Two roller gears and the pinion between them need a surround to keep their grease in, on the outboard face of a skate's inner wall. The gears are 107 mm over the tips, with axes 88 mm either side of the middle and 70 mm above the floor, and they lie 1 to 41 mm from the wall. A flat shield will close the outboard side 43 mm from the wall, and the deck closes the top at 150 mm. Rollers of 140 mm diameter turn on the same axes and must meet any step before this part does; it also stays at least 10 mm off the floor. Upright bars stand on the wall from 180 mm either side of the middle. A grease nipple on the wall, 165 mm to one side and 104 mm up, must stay in reach. Make 400 a year.

Only the sides and bottom are open, so a single band of sheet can run from the deck, under both gears, and back up to the deck. I take 3 mm S235, laser-cut and folded, which needs no tooling of its own.

The band follows each gear with an upright, a 45-degree run and a level floor. Its inner face is 55 mm from the axes, 1.5 mm clear of the teeth. The outer face at 58 mm is 12 mm inside the roller's outline and 12 mm above the floor. The top stops 0.5 mm short of the deck.

At each end a tab folds outwards and lies flat on the wall. It ends 178 mm from the middle, 2 mm short of the upright bar, and takes two M6 screws. The sheet is cut away beside the tab's bend. Left open, this would be a slot under each tab, 3 mm high and 9 mm long, right beside the teeth, and grease would get out there. Both slots are welded shut after folding, and the weld is ground flush on the inside and towards the wall, so that the band still lies close to the wall. On the outside the weld stands 3 mm proud, as far as the tab lies flat: the bend's round back leaves a gap of up to 0.8 mm at the wall, which a flush weld would miss. It is still 7.6 mm inside the roller's outline. One tab also has a 14 mm hole, which lets the grease gun reach the nipple.

CAD program (OpenSCAD, mm):

```openscad
/*
Gear cover. A band round the pinion and the roller gears, from deck to deck, with a tab at each end.

x points outboard, with the wall's face at x = 202; y is measured from the middle and z up from the floor.
*/

$fn = 96;
eps = 0.01;

WALL_T = 20;
DECK_TOP = 170;
DECK_T = 20;
DECK_Z = DECK_TOP - DECK_T;
END_PLAY = 0.5;
INNER_X = 182;
WALL_FACE = INNER_X + WALL_T;
CLEARANCE_6 = 6.6;
ROLLER_D = 140;
ROLLER_X = 252;
AXLE_Y = 88;
AXLE_Z = ROLLER_D / 2;
CORE_NOSE = 7;
COVER_T = 3;
COVER_R = 58;
COVER_TOP = DECK_Z - END_PLAY;
SHIELD_X = ROLLER_X - CORE_NOSE;
COVER_TAB_Y = 178;
COVER_TAB_Z = 60;
COVER_SCREW_Y = 168;
COVER_SCREW_ZS = [71, 137];
GUN_HOLE = 14;
WALL_NIPPLE = [165, 104];

module block(xs, ys, zs) {
    translate([xs[0], ys[0], zs[0]])
        cube([xs[1] - xs[0], ys[1] - ys[0], zs[1] - zs[0]]);
}

// Hole along x, from the start point outboard
module cross_hole(d, start, depth) {
    translate(start - [eps, 0, 0])
        rotate([0, 90, 0])
            cylinder(d = d, h = depth + 2 * eps);
}

function about(width, middle = 0) = [middle - width / 2, middle + width / 2];

function unit(v) = v / norm(v);
function left(v) = [-v.y, v.x];
function turned(v, a) = [v.x * cos(a) - v.y * sin(a), v.x * sin(a) + v.y * cos(a)];

// Arc round corner b of a line a-b-c, bent at this radius and shifted to the left by shift
function bend(a, b, c, radius, shift) =
    let (
        u = unit(b - a),
        v = unit(c - b),
        turn = atan2(cross(u, v), u * v),
        r = sign(turn) * radius,
        centre = b - u * radius * tan(abs(turn) / 2) + r * left(u),
        steps = ceil($fn * abs(turn) / 360)
    )
    [for (i = [0 : steps]) centre + (shift - r) * left(turned(u, turn * i / steps))];

// One face of the bent sheet, from end to end
function sheet_face(line, radius, shift) =
    let (last = len(line) - 1)
    concat(
        [line[0] + shift * left(unit(line[1] - line[0]))],
        [for (i = [1 : last - 1]) each bend(line[i - 1], line[i], line[i + 1], radius, shift)],
        [line[last] + shift * left(unit(line[last] - line[last - 1]))]
    );

// Section of bent sheet along its middle line; the inner radius of each bend is one thickness.
module folded(middle_line, thickness) {
    one = sheet_face(middle_line, 1.5 * thickness, thickness / 2);
    other = sheet_face(middle_line, 1.5 * thickness, -thickness / 2);
    polygon(concat(one, [for (i = [len(other) - 1 : -1 : 0]) other[i]]));
}

// The final drive's case from one top edge to the other (y, z): upright, at 45 degrees and level, each at this radius from an axle.
function cover_line(radius) =
    let (
        corner = radius * tan(22.5),
        half = [
            [AXLE_Y + radius, COVER_TOP],
            [AXLE_Y + radius, AXLE_Z - corner],
            [AXLE_Y + corner, AXLE_Z - radius]
        ]
    )
    concat([for (p = half) [-p.x, p.y]], [half[2], half[1], half[0]]);

COVER_SCREWS = [for (y = [-COVER_SCREW_Y, COVER_SCREW_Y], z = COVER_SCREW_ZS) [y, z]];
COVER_LINE = cover_line(COVER_R - COVER_T / 2);
COVER_END_Y = COVER_LINE[len(COVER_LINE) - 1].x;
COVER_ROOT_X = WALL_FACE + 3 * COVER_T;
COVER_TAB_LINE = [
    [COVER_ROOT_X, COVER_END_Y],
    [WALL_FACE + COVER_T / 2, COVER_END_Y],
    [WALL_FACE + COVER_T / 2, COVER_TAB_Y]
];
COVER_TAB_HOLES = [[CLEARANCE_6, COVER_SCREWS], [GUN_HOLE, [WALL_NIPPLE]]];

module band() {
    difference() {
        translate([WALL_FACE, 0, 0])
            rotate([90, 0, 90])
                linear_extrude(SHIELD_X - WALL_FACE)
                    folded(COVER_LINE, COVER_T);
        // relief for each tab
        for (side = [-1, 1])
            block([WALL_FACE - eps, COVER_ROOT_X],
                  about(2 * COVER_T, side * COVER_END_Y),
                  [COVER_TAB_Z - COVER_T, COVER_TOP + eps]);
    }
}

module tab(side) {
    translate([0, 0, COVER_TAB_Z])
        linear_extrude(COVER_TOP - COVER_TAB_Z)
            folded([for (p = COVER_TAB_LINE) [p.x, side * p.y]], COVER_T);
    // weld that shuts the relief under the tab, out to where the tab lies flat on the wall
    block([WALL_FACE, COVER_ROOT_X],
          about(2 * COVER_T, side * (COVER_END_Y + COVER_T / 2)),
          [COVER_TAB_Z - COVER_T, COVER_TAB_Z]);
}

difference() {
    union() {
        band();
        for (side = [-1, 1])
            tab(side);
    }
    for (holes = COVER_TAB_HOLES, place = holes[1])
        cross_hole(holes[0], [WALL_FACE, place.x, place.y], COVER_T);
}
```
